Design the part that squeezes a gearhead's input hub onto the motor shaft. Lengths run from the hub's open end.

- Hub neck: 17.99 mm across, 11 long, slit 1.6 mm wide on two opposite sides. Inside it lie a slit bushing and the 14 mm motor shaft.
- Grip: 3.82 N m peak on the shaft, reversing, with at least fourfold reserve.
- Tool access: one 8 mm hole in the housing, square to the axis, 11.5 mm to one side of it and 4.5 mm along.
- Room: a still bore of 48 mm all round; still walls 1 mm behind the hub's end and 12 mm ahead of it.
- Hub and bushing have a 2.7 mm radial hole, 5.5 mm along and in line with one hub slit, for a 2.5 by 8 mm spring pin that keeps the slack parts together.
- Speed: up to 6,000 rpm, so it must be balanced.
- Quantity: 3,000 a year.

One screw is enough, and it can be tightened through the one access hole without turning the shaft in between. An M5 of class 12.9 at 9.8 N m pulls about 9.8 kN; with friction of 0.1 on the 14 mm shaft that gives 2π × 0.1 × 9,800 × 0.007 = 43 N m, say 40 after bending the slit parts, about ten times the peak.

The screw sits 12 mm from the axis, under the access hole and as near the 18 mm bore as it can go: its clearance hole leaves 0.25 mm of wall beside the slit. The head lies in a 9 mm counterbore, which keeps it clear of the 48 mm housing bore. A 20 mm screw gets 10 mm of thread beyond the slit.

The ring is 37 mm across and 11 wide, the length of the neck. The slit and the screw's pocket lighten one side, so a flat 16.8 mm from the axis takes metal off the other and balances the clamp within 2 g mm. The pin's hole goes through that flat.

Tempered 42CrMo4 bears the thread load and the bending. It is turned from bar, then milled, drilled and blackened.

The model, in build123d:

```python
"""Clamp ring."""

from build123d import *

BREAK = 0.3  # broken edges
LEAD = 0.5  # lead-in chamfers
CLEARANCE = {2.5: 2.7, 3: 3.4, 5: 5.5, 6: 7.0}
HUB_NECK_D = 18
SLIT = 1.6
CLAMP_D = 37
CLAMP_W = 11
CLAMP_SCREW = 5
CLAMP_SCREW_X = 12
CLAMP_SEAT, CLAMP_COUNTERBORE = 9.2, 9  # the head's seat over the slit, and its diameter
CLAMP_FLAT = 16.8  # from the axis: it balances the clamp within 2 g mm
CLAMP_PIN = (2.5, 8)
UP = (Align.CENTER, Align.CENTER, Align.MIN)
DOWN = (Align.CENTER, Align.CENTER, Align.MAX)


def half_section(rows):
    """The sketch of a turned outline, in the XZ plane."""
    with BuildSketch() as section:
        Polygon(*[(row[0] / 2, row[1]) for row in rows], align=None)
        for d, z, edge in (row for row in rows if len(row) == 3):
            corner = section.vertices().sort_by_distance((d / 2, z, 0))[0]
            if edge > 0:
                chamfer(corner, edge)
            else:
                fillet(corner, -edge)
    return Plane.XZ * section.sketch


CLAMP_PIN_AXIS = Pos(0, 0, CLAMP_W / 2) * Rot(0, -90, 0)  # outward, opposite the screw
CLAMP_OUTSIDE = [(CLAMP_D, 0, LEAD), (CLAMP_D, CLAMP_W, LEAD)]
CLAMP_INSIDE = [(HUB_NECK_D, CLAMP_W, BREAK), (HUB_NECK_D, 0, BREAK)]

with BuildPart() as ring:
    revolve(half_section(CLAMP_OUTSIDE + CLAMP_INSIDE), Axis.Z)
    Box(CLAMP_D, SLIT, CLAMP_W, align=(Align.MIN, Align.CENTER, Align.MIN), mode=Mode.SUBTRACT)
    with Locations((-CLAMP_FLAT, 0, 0)):
        Box(CLAMP_D, CLAMP_D, CLAMP_W, align=(Align.MAX, Align.CENTER, Align.MIN), mode=Mode.SUBTRACT)
    with Locations(CLAMP_PIN_AXIS):
        Cylinder(CLAMP_PIN[0] / 2, CLAMP_D, align=UP, mode=Mode.SUBTRACT)
    with Locations(Pos(CLAMP_SCREW_X, CLAMP_SEAT, CLAMP_W / 2) * Rot(-90, 0, 0)):
        Cylinder(CLAMP_COUNTERBORE / 2, CLAMP_D, align=UP, mode=Mode.SUBTRACT)
    with Locations(Pos(CLAMP_SCREW_X, 0, CLAMP_W / 2) * Rot(-90, 0, 0)):
        Cylinder(CLEARANCE[CLAMP_SCREW] / 2, CLAMP_D, align=UP, mode=Mode.SUBTRACT)
        Cylinder(CLAMP_SCREW / 2, CLAMP_D, align=DOWN, mode=Mode.SUBTRACT)

result = ring.part
```
